- Closes one side of a clear buffer tank. 800 a year.
- Datum: middle of the bottom edge, on the inner face.
- Cemented to the inner face: end walls, 6 mm thick, inner faces at ±111 mm; risers from ±44 to ±50 mm, 39 mm high; a platform between them, 33 to 39 mm up. The space below the platform is dry.
- Two floors are cemented below, from ±40 mm outwards.
- Buffer reaches 61 mm at most, and that level must be marked. 60 °C.
- A lid rests at 73 mm.
- A tray flange 150 mm long crosses above the wall, its underside at 68 mm.
- An electrode bar, 6 mm thick and 15 mm high, lies against the end wall at -111 mm and ends 3 mm beyond the inner face.
- Casting gates enter 3 mm deep from ±50 mm outwards: 6 mm wide up to 22 mm, widening to 16 mm at 65 mm.
- A 3 mm comb stands at the middle, down to 59 mm.

The wall must be clear and take solvent cement, so it is 6 mm acrylic, routed and polished. The grooves for gates, comb and electrode are 3 mm deep and cut from the inner face, which leaves 3 mm of wall and needs one setting.

The outline is 238 x 73 mm, 2 mm past each end wall's outer face. An arch 80 mm wide and 30 mm high opens the dry space. It stops 4 mm short of the risers and 3 mm below the platform, so the seams to the risers and the platform keep their full backing. Where the gate grooves and the electrode's pocket run out at the bottom edge, the seam to the floor is 3 mm wide instead of 6 mm, which is enough for 61 mm of buffer, or 0.6 kPa.

The top notch is 152 mm wide at 65 mm and flares to 162 mm at the rim. It leads the flange down, leaves 3 mm under it and stands 4 mm above the highest buffer.

The electrode's pocket is 7 mm wide, 1 mm more than the bar, with a round top above the bar's 15 mm. A V line 0.3 mm deep marks 61 mm beside a gate groove.

A comb slot 3 mm wide and cut down to 59 mm would give a 3 mm comb no play, and its round end would stop a square-edged comb at 60.5 mm, 1.5 mm too high. The slot is therefore 3.5 mm wide and cut down to 58.15 mm, so that the comb's edges seat at 59 mm.

CAD program (FreeCAD, mm):

```python
"""Side wall. The origin is the middle of the bottom edge on the outer face; the inner face is at z = 6."""

import math

import FreeCAD as App
import Part
from FreeCAD import Vector

SHEET = 6
TANK_L = 238
INNER_L = 222
WALL_H = 73
PLATFORM_L = 100
ARCH_L, ARCH_H, ARCH_R = 80, 30, 6
NOTCH_L, NOTCH_H, NOTCH_FLARE, NOTCH_R = 152, 65, 5, 4
RECESS = 3  # depth of the side walls' grooves and pockets
GATE_W, GATE_TOP_W, GATE_KNEE = 6, 16, 22
POCKET_W = 7
COMB_SLOT_W, COMB_SLOT_H = 3.5, 58.15  # the edges of a 3 mm comb seat on the round end, at 59
FILL_H, FILL_X, FILL_L = 61, 65, 6
MARK_DEPTH, MARK_ANGLE = 0.3, 60
BAR_H = 15
INNER_X = INNER_L / 2


def prism(corners, z, height):
    """A straight prism on a polygon at height z."""
    points = [Vector(x, y, z) for x, y in corners]
    return Part.Face(Part.makePolygon(points + points[:1])).extrude(Vector(0, 0, height))


def slot(x, y, length, width):
    """A recess along Y with round ends, length between the ends' centres."""
    r, half, z = width / 2, length / 2, SHEET - RECESS
    a, b = Vector(x + r, y - half, z), Vector(x + r, y + half, z)
    c, d = Vector(x - r, y + half, z), Vector(x - r, y - half, z)
    curves = [
        Part.LineSegment(a, b),
        Part.Arc(b, Vector(x, y + half + r, z), c),
        Part.LineSegment(c, d),
        Part.Arc(d, Vector(x, y - half - r, z), a),
    ]
    return Part.Face(Part.Wire([curve.toShape() for curve in curves])).extrude(Vector(0, 0, RECESS))


def mark(length):
    """An engraved V line along +Y, below z = 0."""
    half = MARK_DEPTH * math.tan(math.radians(MARK_ANGLE / 2))
    points = [Vector(-half, 0, 0), Vector(0, 0, -MARK_DEPTH), Vector(half, 0, 0)]
    return Part.Face(Part.makePolygon(points + points[:1])).extrude(Vector(0, length, 0))


def gate_groove(side):
    """Corners of the wedge groove for a casting gate."""
    corners = (0, 0), (GATE_W, 0), (GATE_W, GATE_KNEE), (GATE_TOP_W, NOTCH_H), (0, NOTCH_H)
    return [(side * (PLATFORM_L / 2 + x), y) for x, y in corners][::side]


wall = Part.makeBox(TANK_L, WALL_H, SHEET, Vector(-TANK_L / 2, 0, 0))

arch = Part.makeBox(ARCH_L, 2 * ARCH_H, SHEET, Vector(-ARCH_L / 2, -ARCH_H, 0))
arch = arch.makeFillet(ARCH_R, [e for e in arch.Edges if abs(e.Length - SHEET) < 1e-6])
wall = wall.cut(arch)

low, high = NOTCH_L / 2, NOTCH_L / 2 + NOTCH_FLARE
notch = prism([(-low, NOTCH_H), (low, NOTCH_H), (high, WALL_H), (-high, WALL_H)], 0, SHEET)
notch = notch.makeFillet(
    NOTCH_R,
    [e for e in notch.Edges if abs(e.Length - SHEET) < 1e-6 and abs(e.CenterOfMass.y - NOTCH_H) < 1e-6],
)
wall = wall.cut(notch)

for side in (1, -1):
    wall = wall.cut(prism(gate_groove(side), SHEET - RECESS, RECESS))
wall = wall.cut(slot(POCKET_W / 2 - INNER_X, 0, 2 * BAR_H, POCKET_W))
wall = wall.cut(slot(0, NOTCH_H, 2 * (NOTCH_H - COMB_SLOT_H) - COMB_SLOT_W, COMB_SLOT_W))

# fill line, cut beside the groove on the inner face
fill_line = mark(FILL_L)
fill_line.Placement = App.Placement(Vector(-FILL_X, FILL_H, SHEET), App.Rotation(Vector(0, 0, 1), 90))
wall = wall.cut(fill_line)

result = wall.removeSplitter()
Part.show(result)
```
